The rod of an electric cylinder pushes and pulls a test specimen through a load cell. Sizes are from the piston's front face, towards the load cell.
- The piston has an M33 x 1.5 thread, 14 mm deep behind that face.
- A 20 mm ball screw passes through the piston and reaches up to 151 mm beyond the face.
- The rod slides in a composite bush for 40 f7 and through a wiper. The cylinder's nose ends at 199 mm with the rod fully in.
- The travel is 160 mm from stop to stop.
- The load cell has an M16 thread, 24 mm deep, and a 34 mm hub that seats on the rod.
- Force: 5 kN to and fro for millions of cycles, 10 kN at peak.
- The rod must be held while the cell is tightened, without straining the piston's guide.
- 12 a year.

The screw has to disappear into the rod, so the rod is bored 22 mm wide to a depth of 155 mm beyond the piston's face. That leaves 4 mm at the end. The wall is thinnest in the M33 thread's relief, where 10 kN gives 28 MPa.

The front ends in a solid M16 stud, 21 mm long. Its 13 mm relief is the weakest section and sees 38 MPa at 5 kN, which C45 carries.

The shoulder lies at 217 mm, so 18 mm always stands outside the nose. Two flats, 36 mm across and 12 mm long, take a spanner there and never reach the wiper.

The rod is turned between chuck and centre, then ground to 39.93 mm. Hard chrome, 0.02 mm thick, brings it to 39.97 mm, within f7, and gives bush and wiper a hard surface.

The part in build123d (millimetres):

```python
"""Push rod."""

import math
from build123d import *

FINE = 1.5  # pitch of the large fine threads
LEAD_IN = 0.5


def both(v):
    return (-v, v)


CELL_STUD = 21
RELIEF = 3  # width of the groove at the end of a thread
PUSH_STROKE = 150
BARREL = 80
BARREL_EXTRA = 82
SPIGOT_L = 3
FRONT_FLANGE = (BARREL, 116, 14)
NOSE_L = 16
ROD_D, ROD_BORE, ROD_THREAD_D, ROD_THREAD_L = 40, 22, 33, 14  # the tube's short thread sees 15 MPa in shear at peak thrust
ROD_FLATS, ROD_FLATS_L, ROD_STANDS = 36, 12, 18  # a spanner holds the rod while piston or cell is tightened; the flats never reach the wiper
ROD_PLAY, CHROME = 0.03, 0.02  # the rod is ground under size, and is f7 with its chrome, as a wrapped bush to ISO 3547 asks
NUT_L = 30
NUT_FLANGE = (58, 10)
BUMPER = (35, 25, 6)
SPARE_TRAVEL = 5
PISTON_L = NUT_L + ROD_THREAD_L
PISTON_Z = SPIGOT_L + BUMPER[2] + SPARE_TRAVEL + NUT_FLANGE[1]  # drawn in
ROD_EXTRA = BARREL_EXTRA + FRONT_FLANGE[2] + NOSE_L + SPARE_TRAVEL + ROD_STANDS - PISTON_Z - PISTON_L
UP, DOWN = (Align.CENTER, Align.CENTER, Align.MIN), (Align.CENTER, Align.CENTER, Align.MAX)
X, Y, Z = Vector(1, 0, 0), Vector(0, 1, 0), Vector(0, 0, 1)


def face_at(origin, normal=Z, x=None):
    return Plane(origin, x_dir=x or (Y if abs(Vector(normal).X) > 0.9 else X), z_dir=normal)


def level(z, normal=Z):
    return face_at((0, 0, z), normal)


def holes(plane, points, d, depth):
    """Round holes that go into the piece from the plane."""
    with Locations(plane), Locations(*points):
        Cylinder(d / 2, depth, align=DOWN, mode=Mode.SUBTRACT)


def rounded(corners):
    """A sketch through corners (x, y) or (x, y, radius)."""
    with BuildSketch() as sketch:
        with BuildLine():
            Polyline(*[c[:2] for c in corners], close=True)
        make_face()
        for x, y, r in [c for c in corners if len(c) > 2 and c[2]]:
            fillet(sketch.vertices().sort_by_distance((x, y, 0))[0], r)
    return sketch.sketch


def turned(profile, mode=Mode.ADD):
    """Revolves corners (diameter, z) or (diameter, z, radius) about the z axis."""
    revolve(Plane.XZ * rounded([(d / 2, *rest) for d, *rest in profile]), Axis.Z, mode=mode)


def stud(d, pitch, shoulder, length):
    """Corners of a threaded end from its shoulder to its tip: relief, thread, chamfer. A negative length points down."""
    way, root = math.copysign(1, length), d - 1.5 * pitch
    relief = max(RELIEF, 2 * pitch)
    return [(root, shoulder), (root, shoulder + way * relief), (d, shoulder + way * relief), (d, shoulder + length - way * 0.75 * pitch), (root, shoulder + length)]


def edge_to(d, z, way=1, c=LEAD_IN):
    """A broken edge where the diameter d ends at z, going that way along the axis."""
    return [(d, z - way * c), (d - 2 * c, z)]


def flats(across, z0, z1, size=100):
    with Locations(*[(0, y, z0) for y in both((across + size) / 2)]):
        Box(size, size, z1 - z0, align=UP, mode=Mode.SUBTRACT)


def solid(profile):
    return [(0, profile[0][1]), *profile, (0, profile[-1][1])]


ROD_FIT = ROD_D - ROD_PLAY - 2 * CHROME


def rod_profile(stroke):
    return [*stud(ROD_THREAD_D, FINE, 0, -ROD_THREAD_L)[::-1], *edge_to(ROD_FIT, 0, -1)[::-1], *edge_to(ROD_FIT, stroke + ROD_EXTRA, 1, 1), *stud(16, 2, stroke + ROD_EXTRA, CELL_STUD)]


def rod_bore_depth(stroke):
    return stroke + ROD_THREAD_L + SPARE_TRAVEL


stroke = PUSH_STROKE

with BuildPart() as part:
    turned(solid(rod_profile(stroke)))
    flats(ROD_FLATS, stroke + ROD_EXTRA - ROD_FLATS_L, stroke + ROD_EXTRA)
    holes(level(-ROD_THREAD_L, -Z), [(0, 0)], ROD_BORE, rod_bore_depth(stroke))

result = part.part
```
